Design the body of a robot vacuum's driven wheel, between a metal bush and a soft tyre. Positions are measured outward from the wheel's middle plane. The bush is a hexagon 20 mm across flats, from -1 to 17.5, with a 4 mm dimple in two opposite flats. The tyre is 35 mm wide, 150 mm outside and 4.5 mm thick. A fixed bearing housing, 36 mm in diameter, comes from the inside as far as -2, and its flange with bolt heads, 64 mm across, ends at -24. Carpet threads must be kept away from that bearing. The wheel carries 275 N, with 140 N sideways at the tread, and passes 8 N m at peak. The yearly need is 2,000.

The wheel has to reach round the bearing housing, so its body is a dish: a 3 mm disc at the outer face and a rim that runs back over the housing by 15.5 mm. Threads from the carpet then have no straight way to the bearing.

Glass-filled nylon, PA6-GF30, is stiff enough for the sideways load, and is moulded straight round the bush. The hexagon takes the torque. With pressure rising towards the corners, 8 N m gives 8,000 / (6 × 5.8² × 18.5 / 3) = 6.4 MPa. Plastic in the two dimples stops the bush from sliding out.

Six ribs, 2.2 mm thick, join boss, disc and rim against tilting. They end at 1, so they pass the housing with 3 mm to spare. The rim is 141 mm across at its inner edge and narrows outward by half a degree to leave the mould. The tyre is then moulded onto it.

The part in CadQuery (millimetres):

```python
"""Wheel hub."""

import math
import cadquery as cq

SHEET = 2
TRAY_X = 110
WHEEL_D = 150
WHEEL_W = 35
TRACK = 290
TYRE_T = 4.5
WHEEL_BEARING, WHEEL_BEARING_X = (12, 28, 8), (TRAY_X - SHEET, 133)  # 6001
HUB_SPACER, HUB_BUSH, HUB_BOSS_D = (16, 3), 20, 28  # the bush across its flats
SIDES = (1, -1)


def tan(degrees):
    return math.tan(math.radians(degrees))


def turned(profile):
    """A body of revolution about z through (diameter, z) corners."""
    return (
        cq.Workplane("XZ")
        .polyline([(d / 2, z) for d, z in profile])
        .close()
        .revolve(360, (0, 0, 0), (0, 1, 0))
    )


HOUSING_BORE_END = WHEEL_BEARING_X[1] + WHEEL_BEARING[2]
HUB_START = HOUSING_BORE_END + HUB_SPACER[1] - TRACK / 2
DIMPLE_D, DIMPLE_DEPTH = 4, 1


def hub_bush_blank():
    """Hexagon bar with two drilled dimples, by which the moulding holds it."""
    bush = (
        cq.Workplane("XY", origin=(0, 0, HUB_START))
        .polygon(6, HUB_BUSH / math.cos(math.radians(30)))
        .extrude(WHEEL_W / 2 - HUB_START)
    )
    dimple = turned([(0, 0), (DIMPLE_D, 0), (DIMPLE_D, -DIMPLE_DEPTH), (0, -DIMPLE_DEPTH - DIMPLE_D / 2 * tan(31))])
    for s in SIDES:
        bush = bush.cut(
            dimple.rotate((0, 0, 0), (1, 0, 0), -90 * s)
            .translate((0, s * HUB_BUSH / 2, (HUB_START + WHEEL_W / 2) / 2))
        )
    return bush


RIM_R = WHEEL_D / 2 - TYRE_T
RIM_DRAFT = WHEEL_W * tan(0.5)


def make_wheel_hub():
    """A dish that overhangs the bearing housing; z points out of the robot."""
    half = WHEEL_W / 2
    dish = turned([
        (0, HUB_START),
        (HUB_BOSS_D, HUB_START),
        (HUB_BOSS_D + 0.4, half - 3),
        (2 * (RIM_R - 3 - RIM_DRAFT), half - 3),
        (2 * RIM_R - 6, -half),
        (2 * RIM_R, -half),
        (2 * (RIM_R - RIM_DRAFT), half),
        (0, half),
    ])
    ribs = (
        cq.Workplane(cq.Plane(origin=(0, 0, half - 2), xDir=(1, 0, 0), normal=(0, 0, -1)))
        .polarArray((RIM_R + 7) / 2, 0, 360, 6)
        .rect(RIM_R - 11, 2.2)
        .extrude(half - 3, taper=0.5)
    )
    return (
        dish.union(ribs)
        .faces("|Z").faces(">Z[-2]").edges().fillet(1.2)
        .cut(hub_bush_blank())
    )


result = make_wheel_hub()
```
